Where the power lead leaves a servo motor, it passes the front wall of a plastic hood that sits on the frame, and this part keeps water out there. The lead's sheath is 7.2 mm across, its centre 4.7 mm above the hood's rim. The wall is 1.5 mm thick. Its opening is an arch, 4.45 mm in radius about the lead. Below, its sides lean out by 1 degree, to 4.53 mm from the middle at the rim, where it is open and meets a flat rubber gasket. Directly behind the wall the hood has a cross slot 1.3 mm long and 12.2 mm wide at the rim, whose walls lean in by half a degree toward the top.

A separate sleeve takes any pull on the lead, so sealing is the only load. The hood is lowered over the lead from above after the lead is in place. Oil mist and wash water are to be expected, and 60,000 motors are built each year.

The hood comes down over a lead that is already in place, so its opening has no floor. A round bush would leave two leaking corners on the gasket. This one has the arch's own section, round above and straight-sided below, and its flat foot presses on the gasket.

It is moulded in NBR, which stands oil mist. The bore is 6.9 mm on a 7.2 mm sheath, and the outside is 4.6 mm in radius in a 4.45 mm arch. Together that squeezes the 1.15 mm wall by 0.3 mm, about a quarter, so both faces seal from one squeeze.

That holds round the arch. Lower down the opening widens, and upright sides would keep only 0.07 mm of squeeze each at the foot. That is 0.14 mm across a width that moulded rubber commonly holds to 0.2 mm either way, so the two corners on the gasket could leak. The bush's sides therefore lean out by the same 1 degree, from 4.6 mm at the height of the lead's centre to 4.68 mm at the foot. That keeps 0.15 mm a side, or 0.3 mm across, of which the narrowest bush still has 0.1 mm.

A collar 1.2 mm thick and 11.8 mm wide drops into the cross slot with 0.05 mm before and behind it at the rim. Toward the top the slot's draft uses up this play and pinches the rubber by 0.03 mm a side at most, which does no harm. The collar keeps the bush from being drawn out or pushed in when the lead is bent, and covers the sides of the joint from behind. A short round nose stands just outside the wall and keeps the sheath off the hood's edge.

CAD program (CadQuery, mm):

```python
"""Power bush. x runs back into the hood and is zero at the hood's two screws, 11.3 behind the wall's outer face; y is zero at the lead's middle, and z is up from the hood's rim."""

import cadquery as cq

HOOD_FRONT = -11.3
HOOD_ROOM_FROM = -9.8
BUSH_R = 4.6
BUSH_LEAN = 0.08  # a side at the foot: 1 degree, like the hood's opening
BUSH_BORE = 6.9
BUSH_HIGH = 4.7
BUSH_NOSE = 1
BUSH_COLLAR, BUSH_COLLAR_T, BUSH_PLAY = 11.8, 1.2, 0.05


def arch(radius, x):
    """The section of the power lead's bush, across x: round above, with sides that lean out below."""
    foot = radius + BUSH_LEAN
    return (
        cq.Workplane("YZ", origin=(x, 0, 0))
        .moveTo(-foot, 0)
        .lineTo(foot, 0)
        .lineTo(radius, BUSH_HIGH)
        .threePointArc((0, BUSH_HIGH + radius), (-radius, BUSH_HIGH))
        .close()
    )


inside = HOOD_ROOM_FROM + BUSH_PLAY
collar = cq.Workplane("XY", origin=(inside, 0, 0)).box(
    BUSH_COLLAR_T, BUSH_COLLAR, BUSH_HIGH + BUSH_R / 2, centered=(False, True, False)
)
nose = (
    cq.Workplane("YZ", origin=(HOOD_FRONT + 0.2, 0, BUSH_HIGH))
    .circle(BUSH_R - 0.1)
    .extrude(-BUSH_NOSE)
)
bush = (
    arch(BUSH_R, HOOD_FRONT + 0.2)
    .extrude(inside - HOOD_FRONT - 0.2 + BUSH_COLLAR_T)
    .union(collar)
    .union(nose)
    .faces("<X")
    .edges()
    .fillet(0.4)
    .faces("<X")
    .workplane(centerOption="CenterOfMass")
    .hole(BUSH_BORE)
)

result = bush
```
